- Yearly need: 4,000.
- Job: close the encoder's room at the rear of a servo motor, beside a conveyor where water is sprayed (IP65, 0 to 40 °C). It centres no shaft and carries no load from the drive.
- Datum: the shaft's axis and the rear shield's end face, with z rearward and y up.
- Rear shield: a bore of 84 mm, 6.5 mm deep with a lead-in, in a round end about 95 mm across. Two ears beside it carry M4 threads, 8.5 mm deep, at (−43, 25.5) and (43, −25.5) mm.
- Encoder: 42 mm in diameter, standing out to z = 5.4 mm; it must not be touched.
- A data socket's shell overhangs the cover from x = 13.7 to 40.8 mm, with its underside at y = 41.9 mm. The cover must pull off rearward beneath it.

A shallow lid with a sealed spigot does this job. I die-cast it in A380, turn the spigot and joint face, and paint the outside.

The spigot is 83.9 mm in diameter and 6 mm long. Since it centres no shaft, 0.1 mm of play is close enough. A groove 1.15 mm deep squeezes a 1.5 mm O-ring by 20%. The ring seals against the bore, so two screws suffice: they only hold the lid on.

The lid is 11 mm high: 5.4 mm for the encoder, 3.1 mm of air and a 2.5 mm roof. At the screws it drops to ears 6 mm thick, so that 4 mm screw heads stay below its back.

A flat is milled at y = 41.5 mm, from x = 13 mm outward. It leaves 0.4 mm under the data shell, and the cover slides out with the shell in place. The back has a raised field of 45 × 11 mm.

A blind pocket 4.4 mm across, at (25.5, 37) mm and outside the O-ring, cores the thick corner under the data shell. It leaves 2 mm of metal to the hollow in the cover's outside. Centred under the corner at x = 27.5 mm, it would leave only 0.15 to 0.24 mm, which is too thin to cast.

The part in CadQuery (millimetres):

```python
"""Encoder cover."""

from math import radians, tan
import cadquery as cq

DRAFT, STOCK = 1, 0.6  # castings' draft and machining stock
EASY = 0.1
HALF = 48
SHOULDER = 29.5
HOLLOW_R = 9
LID = 11
LID_EAR = 6
LID_SCREWS = [(-43, 25.5), (43, -25.5)]
RIB_X, RIB_STEP, FIELD = 8.5, (-14.5, 46.8), (45, 11, 0.5)  # rib along the top of the round rear; raised field on the encoder cover
JOINT_D = 84
JOINT = 6
JOINT_WALL = 3.2
DECK = 41.5
DECK_X = (13.5, 41)
DECK_FROM = DECK_X[0] - 0.5
CLEAR = {3: 3.4, 4: 4.5, 5: 5.5, 6: 6.6, 8: 9}
JOINT_GROOVE = (1.15, 1.5, 3.5)
HEIGHT = LID + STOCK


def turned(profile):
    """A round body about Z from its (radius, z) outline."""
    return cq.Workplane("XZ").polyline(profile).close().revolve(360, (0, 0, 0), (0, 1, 0))


def oblong(x0, y0, x1, y1, r):
    return (
        cq.Sketch()
        .push([((x0 + x1) / 2, (y0 + y1) / 2)])
        .rect(x1 - x0, y1 - y0)
        .reset()
        .vertices()
        .fillet(r)
    )


def motor_section(z, grow=0):
    """The square section with its four hollows, as a wire at z."""
    h, s = HALF + grow, SHOULDER + grow
    # the corners keep their centres as the section grows from its nominal -0.1
    corner, hollow = 2 + grow + 0.1, HOLLOW_R - grow - 0.1
    wire = cq.Workplane("XY", origin=(0, 0, z)).moveTo(h, corner - s)
    for c, n in ((1, 0), (0, 1), (-1, 0), (0, -1)):

        def turn(x, y):
            return (c * x - n * y, n * x + c * y)

        wire = (
            wire.lineTo(*turn(h, s - corner))
            .tangentArcPoint(turn(h - corner, s), relative=False)
            .lineTo(*turn(s + hollow, s))
            .tangentArcPoint(turn(s, s + hollow), relative=False)
            .lineTo(*turn(s, h - corner))
            .tangentArcPoint(turn(s - corner, h), relative=False)
        )
    return wire.close().val()


def round_body():
    """The rear's body: round, with two screw ears and a stepped rib on top."""
    base = cq.Workplane("XY", origin=(0, 0, -STOCK))
    (x, y), top = RIB_STEP, HALF - 0.15
    run = -RIB_X - 0.5 - x
    step = [(x, 40), (x + 2 * run, 40), (x + 2 * run, y + 0.6), (x, y)]
    rib = [(-RIB_X - 4, top - 6), (RIB_X, top - 6), (RIB_X, top), (-RIB_X, top)]
    ears = base.pushPoints(LID_SCREWS).rect(14, 11).extrude(HEIGHT, taper=DRAFT)
    section = cq.Solid.makeLoft(
        [motor_section(-STOCK, -0.1), motor_section(LID, -0.1 - HEIGHT * tan(radians(DRAFT)))], True
    )
    return (
        base.circle(HALF - 0.2).extrude(HEIGHT, taper=DRAFT)
        .union(base.polyline(step).close().extrude(HEIGHT, taper=DRAFT))
        .union(base.polyline(rib).close().extrude(HEIGHT, taper=DRAFT))
        .union(ears)
        .intersect(cq.Workplane(obj=section))
    )


def with_deck(body):
    """The body with the deck under the data socket's shell at its upper right corner."""
    x, y, right = DECK_X[0] - 1.5, DECK + 0.5, DECK_X[1] - 0.2
    deck = (
        cq.Workplane("XY", origin=(0, 0, -STOCK))
        .moveTo(20, 36)
        .lineTo(right - 1.5, 36)
        .tangentArcPoint((right, 37.5), relative=False)
        .lineTo(right, y - 1)
        .tangentArcPoint((right - 1, y), relative=False)
        .lineTo(20, y)
        .close()
        .extrude(HEIGHT, taper=DRAFT)
    )
    # the recess beside the rib widens rearward
    wide = (HEIGHT + 1) * tan(radians(DRAFT))
    x0, y0 = x - wide, y - wide
    recess = (
        cq.Workplane("XY")
        .polyline([(x0, y0), (18, y0), (18, 60), (x0, 60)])
        .close()
        .extrude(HEIGHT + 1, taper=DRAFT)
        .mirror("XY")
        .translate((0, 0, LID + 1))
    )
    return body.union(deck).cut(recess)


def joint_ring(play):
    """What the lathe takes off the cover's face: it leaves a spigot with an O-ring groove."""
    r, (deep, low, high) = (JOINT_D - play) / 2, JOINT_GROOVE
    return turned([(x, -h) for x, h in [(r, 0), (70, 0), (70, JOINT + 2), (30, JOINT + 2), (30, JOINT), (r - 0.3, JOINT), (r, JOINT - 0.6),
                                        (r, high), (r - deep, high), (r - deep, low), (r, low)]])


JOINT_BORE = JOINT_D - 2 * JOINT_WALL


def lid_core():
    """The room in the encoder cover."""
    r = JOINT_BORE / 2
    return turned([(0, -JOINT - 1), (r + 0.2, -JOINT - 1), (r - 0.3, LID - 3.5), (r - 1.3, LID - 2.5), (0, LID - 2.5)])


def pin(d, depth):
    """A die's tapered pin, from just below z = 0 upward."""
    return turned([(0, -1), (d / 2, -1), (d / 2 - (depth + 1) * tan(radians(DRAFT)), depth), (0, depth)])


def cast_encoder_cover():
    casting = with_deck(round_body())

    # room for the screw heads above the ears
    x, y = LID_SCREWS[1]
    seat = (
        cq.Workplane("XY")
        .placeSketch(oblong(-5.5, -15, 15, 6.2, 5))
        .extrude(LID + 1 - LID_EAR, taper=3)
        .mirror("XY")
        .translate((x, y, LID + 1))
    )
    casting = casting.cut(seat).cut(seat.rotate((0, 0, 0), (0, 0, 1), 180))

    field = (
        cq.Workplane("XY", origin=(0, 0, LID))
        .placeSketch(oblong(-FIELD[0] / 2, -FIELD[1] / 2, FIELD[0] / 2, FIELD[1] / 2, 0.5))
        .extrude(FIELD[2], taper=10)
    )
    raw_ring = cq.Workplane("XY").circle(JOINT_D / 2 + STOCK).extrude(-JOINT - STOCK)
    return (
        casting.union(field)
        .union(raw_ring)
        .cut(lid_core())
        .cut(pin(4.4, LID - 2.5).translate((25.5, 37, 0)))  # 2 mm clear of the hollow outside
    )


cover = (
    cast_encoder_cover()
    .cut(joint_ring(EASY))
    .cut(cq.Workplane("XY", origin=(DECK_FROM, DECK, 0)).box(40, 10, LID + 1, centered=False))
    .cut(cq.Workplane("XY").pushPoints(LID_SCREWS).circle(CLEAR[4] / 2).extrude(LID_EAR))
)

result = cover
```
